The large chain wheel of a track drive sits on a 35 mm hollow sleeve, clamped between a plastic pulley and a ball bearing. It also sets the distance between those two.

Measured from the pulley's face:
- chain's middle plane at 9 mm; bearing's face at 18 mm
- pulley's hub face: 46 mm across
- bearing: inner ring 38.8 mm across, outer ring from 43.6 mm outward, seals 0.3 mm below the faces. Only the inner ring may be touched.
- key: 10 mm wide, standing 2.3 mm out of the sleeve, with 10 mm of straight flank inside this part

The chain is 06B-1 (pitch 9.525 mm, rollers 6.35 mm, 5.72 mm between plates 8.2 mm high). A 14-tooth wheel drives it, and the sleeve must turn 1.5 times slower, at 95 rpm with 25 N m at peak. Every gram counts in this robot. Greased, in a closed case. 20 needed a year.

Ratio and chain settle the teeth: 21, on a pitch radius of 31.95 mm, 5.3 mm wide. The chain pulls 25 / 0.03195 = 780 N at peak, and slowly. That lets me use 7075 in place of steel at about a third of the weight, hard anodised against wear.

The hub is the spacer. It is 18 mm long and 46 mm across where it meets the pulley, so it bears on the whole of that face. At the other end it tapers to 43 mm. There it presses on the inner ring, passes over the sunken seal and stays inside the outer ring. The hub also lies more than 4 mm below the chain's plates.

At the key, 25 N m make about 1,340 N on 2.3 x 10 mm, or 58 MPa, far below the alloy's 500.

Hub and disc are turned in one piece, so they run true. The teeth are then milled and the keyway broached.

Square-edged teeth, 5.3 mm wide right to their tips, would leave 0.21 mm on each side between the chain's plates, which could catch on the edges and ride up. So both sides of the rim are given a radius of 9.5 mm in the turning, which takes 1.2 mm off each side at the tips. They are 2.9 mm wide there, and enter the chain with 1.41 mm on each side.

The part in CadQuery (millimetres):

```python
"""Sleeve sprocket."""

import math
import cadquery as cq

LEAD_IN = 0.5
PLAY = 0.04  # running and slip fits
SIDE_IN = 200
SLEEVE_D = 35
HOUSING_T = 8
KEY_W = 10
KEYWAY_TO = 20
MAIN_PULLEY_OUT = 174
HUB_D, HUB_FACE_D = 46, 43
HUB_L = SIDE_IN - HOUSING_T - MAIN_PULLEY_OUT
CHAIN_PITCH = 9.525
ROLLER_D = 6.35
SPROCKET_T = 5.3
TOOTH_SIDE_R, TOOTH_SIDE_CUT = 9.5, 1.2  # the radius on both sides of the rim, and what it takes off each at the tips
CHAIN_OUT = 183
LARGE_TEETH = 21


def keyway(width, to):
    return cq.Workplane("XY").center(to / 2, 0).rect(to, width)


def sprocket_r(teeth):
    return CHAIN_PITCH / 2 / math.sin(math.pi / teeth)


def tip_r(teeth):
    return round(sprocket_r(teeth) + 1.5, 1)


def sprocket_teeth(teeth, z):
    """Roller seats with flanks at 60 degrees, to ISO 606."""
    seat = ROLLER_D / 2 + 0.05
    u, v = -seat * math.sin(math.radians(30)), seat * math.cos(math.radians(30))
    rise, spread = 5, 5 * math.tan(math.radians(30))
    gap = (
        cq.Workplane("XY", origin=(0, 0, z))
        .moveTo(u, v)
        .threePointArc((-seat, 0), (u, -v))
        .lineTo(u + rise, -v - spread)
        .lineTo(u + rise, v + spread)
        .close()
        .extrude(2 * SPROCKET_T, both=True)
        .val()
    )
    gaps = cq.Workplane("XY").polarArray(sprocket_r(teeth), 0, 360, teeth).eachpoint(lambda loc: gap.moved(loc))
    wheel = cq.Workplane("XY", origin=(0, 0, z)).circle(tip_r(teeth)).extrude(SPROCKET_T, both=True)
    return wheel.cut(gaps)


def turned_rim(teeth, z):
    """The disc, a little larger than the teeth: both sides curve in toward the tips, and lead them between the chain's plates."""
    start = tip_r(teeth) - math.sqrt(TOOTH_SIDE_CUT * (2 * TOOTH_SIDE_R - TOOTH_SIDE_CUT))
    upper, lower = [[(start + TOOTH_SIDE_R * math.sin(a), z + k * (SPROCKET_T / 2 - TOOTH_SIDE_R * (1 - math.cos(a)))) for a in (0, 0.3, 0.6)] for k in (1, -1)]
    return (
        cq.Workplane("XZ")
        .moveTo(HUB_FACE_D / 2, lower[0][1])
        .lineTo(*lower[0])
        .threePointArc(lower[1], lower[2])
        .lineTo(*upper[2])
        .threePointArc(upper[1], upper[0])
        .lineTo(HUB_FACE_D / 2, upper[0][1])
        .close()
        .revolve(360, (0, 0, 0), (0, 1, 0))
    )


def sleeve_hub():
    """The ring between the main pulley and the side bearing, whose inner ring alone it touches."""
    bore = SLEEVE_D + PLAY
    step = (HUB_D - HUB_FACE_D) / 2
    return (
        cq.Workplane("XZ")
        .polyline([(bore / 2 + LEAD_IN, 0), (HUB_D / 2, 0), (HUB_D / 2, HUB_L - step), (HUB_FACE_D / 2, HUB_L), (bore / 2, HUB_L), (bore / 2, LEAD_IN)])
        .close()
        .revolve(360, (0, 0, 0), (0, 1, 0))
    )


sprocket = (
    sprocket_teeth(LARGE_TEETH, CHAIN_OUT - MAIN_PULLEY_OUT)  # too wide; the turned rim gives the width
    .intersect(turned_rim(LARGE_TEETH, CHAIN_OUT - MAIN_PULLEY_OUT))
    .union(sleeve_hub())
    .cut(keyway(KEY_W, KEYWAY_TO).extrude(HUB_L))
)

result = sprocket
```
